A 3 mm antenna lead comes up through a slot in the top plate of a survey boat and runs aft along the plate to the antenna. The slot's edge would chafe it, and the open slot catches weed, rain and fingers.

Needed: a part that protects the lead and covers the slot.

- Plate: 4 mm aluminium. Slot 10 mm wide and 31 mm long, round ends, lengthwise to the boat.
- The lead rises at a slant and must lie close to the plate when it comes out aft. Its plug, 12 mm across, is fitted to the lower end after the lead is threaded through.
- The space below the slot is open to the air, so water may drain through; no seal is needed.
- Crews lift and lash the boat, so ropes pass over this spot.
- Outdoors, 0 to 45 °C, in the sun.
- 10 a year.

Chafing and covering can be solved by one piece that works as both grommet and hood. Below, a collar 9.5 × 30.5 mm drops into the slot with 0.25 mm of play a side and lines the full 4 mm of the plate's edge. The way through it is 5 mm wide, which leaves a 3 mm lead 1 mm a side. The lead turns aft over the collar's upper edge, and a square edge there would chafe it as the slot's would. So the inner edge has a radius of 0.8 mm all round, above and below. The tunnel above is 7 mm wide, so a ledge of at least 1 mm round the way gives the upper radius room; a way as wide as the tunnel would leave none at the sides. The collar's wall is 2.25 mm thick, and 1.45 mm of it stays flat below.

Above, a hood of 16 × 40 mm covers the slot and rests on the plate 3 mm beyond it at each side, where it is bonded. It is 7 mm high with a 2 mm roof. The 5 mm high tunnel under the roof is open only aft, so the lead leaves flat on the plate and rain from ahead stays out. The upper edge has a 3 mm radius, over which ropes slide.

Ten a year and a thin-walled collar point to printing. PA12, dyed black, is tough enough for knocks.

The part in CadQuery (millimetres):

```python
"""Cable cowl."""

import cadquery as cq

SHEET = 4
COWL = (16, 40, 7)
COWL_SLOT = (10, 31)
COWL_WAY = 7
COLLAR_WAY = 5  # narrower than the tunnel, which leaves a ledge for the radius
COLLAR_R = 0.8

width, length, height = COWL
cowl = (
    cq.Workplane("XY")
    .slot2D(length, width, 90)
    .extrude(height)
    .faces(">Z")
    .edges()
    .fillet(3)
)
tunnel = (
    cq.Workplane("XY")
    .center(0, 10)
    .slot2D(length + 10, COWL_WAY, 90)
    .extrude(height - 2)
)
# lines the plate's slot, as a grommet would
way_length = COWL_SLOT[1] - COWL_SLOT[0] + COLLAR_WAY
collar = (
    cq.Workplane("XY")
    .slot2D(COWL_SLOT[1] - 0.5, COWL_SLOT[0] - 0.5, 90)
    .slot2D(way_length, COLLAR_WAY, 90)
    .extrude(-SHEET)
)
cowl = cowl.cut(tunnel).union(collar)

# the lead bends over the way's edges, above and below
way_box = cq.selectors.BoxSelector(
    (-COLLAR_WAY / 2 - 0.4, -way_length / 2 - 0.4, -SHEET - 0.4),
    (COLLAR_WAY / 2 + 0.4, way_length / 2 + 0.4, 0.4),
    boundingbox=True,
)
result = cowl.edges(way_box).edges("not |Z").fillet(COLLAR_R)
```
